This plate closes the front of a robot's spring counterbalance and takes the springs' thrust. Sizes are from the axis and from the face where the plate meets its tube.
- Tube: 340 mm outside, 330 bore, to be centred by the plate.
- Two nested springs push outward on the plate with 31 kN; the outer one is 294 mm across and must stay centred.
- Four M16 tie rods hold the plate, at ±163 mm sideways and ±91 mm in height.
- A rod guide passes through the middle: a 60 mm body to be held closely, and a 98 mm flange inside with four M8 screws on an 80 mm circle.
- The robot's arm swings past the outer face. There the plate must stay within 168 mm above and below the axis; at the tube, within 190.
- Outdoor damp, knocks.
- 400 a year, without permanent moulds.

Thrust on a ring inside and four rods outside bend this plate, so it needs depth. I sand-cast it in A356. It is 22 mm thick at the rods and 28 mm over the middle 300 mm. Cut through the centre, the moment is about 1.34 kN m, and the stress is 6 x 1.34e6 / (240 x 28²) = 43 MPa.

The outline has six sides and is 364 mm wide, to take in the rods. Its top and bottom slope back toward the outer face, which lets the arm swing past.

The inner side is machined in steps about one axis. A 327 mm spigot, 4 mm high, centres the tube to within 1.5 mm. A 297 mm recess in it holds the outer spring with 1.5 mm of room. The 60 H7 bore goes right through and holds the rod guide square. Flat seats outside take the tie rods' nuts. These nuts hold back springs that stay loaded, with up to 31 kN, and without a warning the plate can strike whoever undoes them. So a 100 x 50 mm label on the outer face, above the bore, says: springs under load, don't undo the nuts unless a press holds the plate. The nuts at the rods' other ends hold back the same springs, so I ask the rear plate's designer for the same label there. The plate is powder-coated, and the label, of laminated polyester against the damp, is stuck on after that.

The part in FreeCAD (millimetres):

```python
"""Front plate."""

import math
import FreeCAD as App
import Part
from FreeCAD import Vector

STOCK = 3  # on cast faces that are machined
PITCH = {8: 1.25}
TAP_DRILL = {8: 6.8}
CLEAR = {16: 17.5}
TUBE_D = 340
TUBE_WALL = 5
END_PLATE_T = 22
END_PLATE_R = 182
TIE_RODS = (326, 182)
GUIDE_D = 60
GUIDE_PCD = 80
SPRING_SEAT_D = 297


def circle_of(pcd, count):
    """Points on a pitch circle, so many evenly, straddling the axes."""
    angles = [math.radians((k + 0.5) * 360 / count) for k in range(count)]
    return [(pcd / 2 * math.cos(a), pcd / 2 * math.sin(a)) for a in angles]


def corners(w, h):
    return [(i * w / 2, j * h / 2) for i, j in ((-1, -1), (1, -1), (1, 1), (-1, 1))]


def outline(level, points):
    """A polygon; the third number rounds that corner."""
    arcs = []
    for k, (x, y, r) in enumerate(points):
        corner = Vector(x, y, level)
        before = Vector(*points[k - 1][:2], level)
        after = Vector(*points[(k + 1) % len(points)][:2], level)
        u = (before - corner).normalize()
        v = (after - corner).normalize()
        half = u.getAngle(v) / 2
        inward = (u + v).normalize()
        setback = r / math.tan(half)
        arcs.append((corner + u * setback, corner + inward * (r / math.sin(half) - r), corner + v * setback))
    edges = []
    for k, arc in enumerate(arcs):
        edges.append(Part.Arc(*arc).toShape())
        edges.append(Part.LineSegment(arc[2], arcs[(k + 1) % len(arcs)][0]).toShape())
    return Part.Wire(edges)


TUBE_SPIGOT = TUBE_D - 2 * TUBE_WALL - 3
TIE_HOLES = corners(*TIE_RODS)


def shield(level, shrink=0, peak=214):
    """The plate's six-sided outline."""
    w, shoulder, peak = END_PLATE_R - shrink, 101 - shrink / 2, peak - 1.2 * shrink
    return outline(level, [(i * x, i * y, r - shrink) for i in (1, -1) for x, y, r in ((w, -shoulder, 19), (w, shoulder, 19), (0, peak, 170))])


def drill(d, bottom, top, x=0, y=0):
    return Part.makeCylinder(d / 2, top - bottom, Vector(x, y, bottom))


GUIDE_HOLES = circle_of(GUIDE_PCD, 4)

plate = Part.makeLoft([shield(STOCK, 0, 206), shield(-END_PLATE_T - 2, 1, 174)], True, False)  # bevelled, to clear the link arm as it leans back

# tube seat
plate = plate.cut(Part.makeBox(500, 500, 10, Vector(-250, -250, 0)))

# spigot round the spring seat
spigot = drill(TUBE_SPIGOT, 0, 4).cut(drill(SPRING_SEAT_D, -1, 5))

# the warning label is stuck on this face, above the bore
label_top = -END_PLATE_T - 6
label_boss = Part.makeCone(150, 150 + 6 * math.tan(math.radians(20)), 6, Vector(0, 0, label_top))
label_boss = label_boss.makeFillet(2, [e for e in label_boss.Edges if e.CenterOfMass.z < label_top + 0.1])

plate = plate.fuse(label_boss).fuse(spigot).removeSplitter()

# guide seat
cuts = [drill(GUIDE_D, -END_PLATE_T - 6.5, 4.5)]

for x, y in TIE_HOLES:
    # tie rod holes
    cuts.append(drill(CLEAR[16], -END_PLATE_T - 3, 0.5, x, y))
    # nut seats
    cuts.append(drill(32, -END_PLATE_T - 2.5, -END_PLATE_T, x, y))

# guide screws
for x, y in GUIDE_HOLES:
    cuts.append(drill(8, -21, 0.5, x, y))
    cuts.append(drill(TAP_DRILL[8], -21 - 2 * PITCH[8], 0.5, x, y))

for tool in cuts:
    plate = plate.cut(tool)

result = plate
Part.show(result)
```
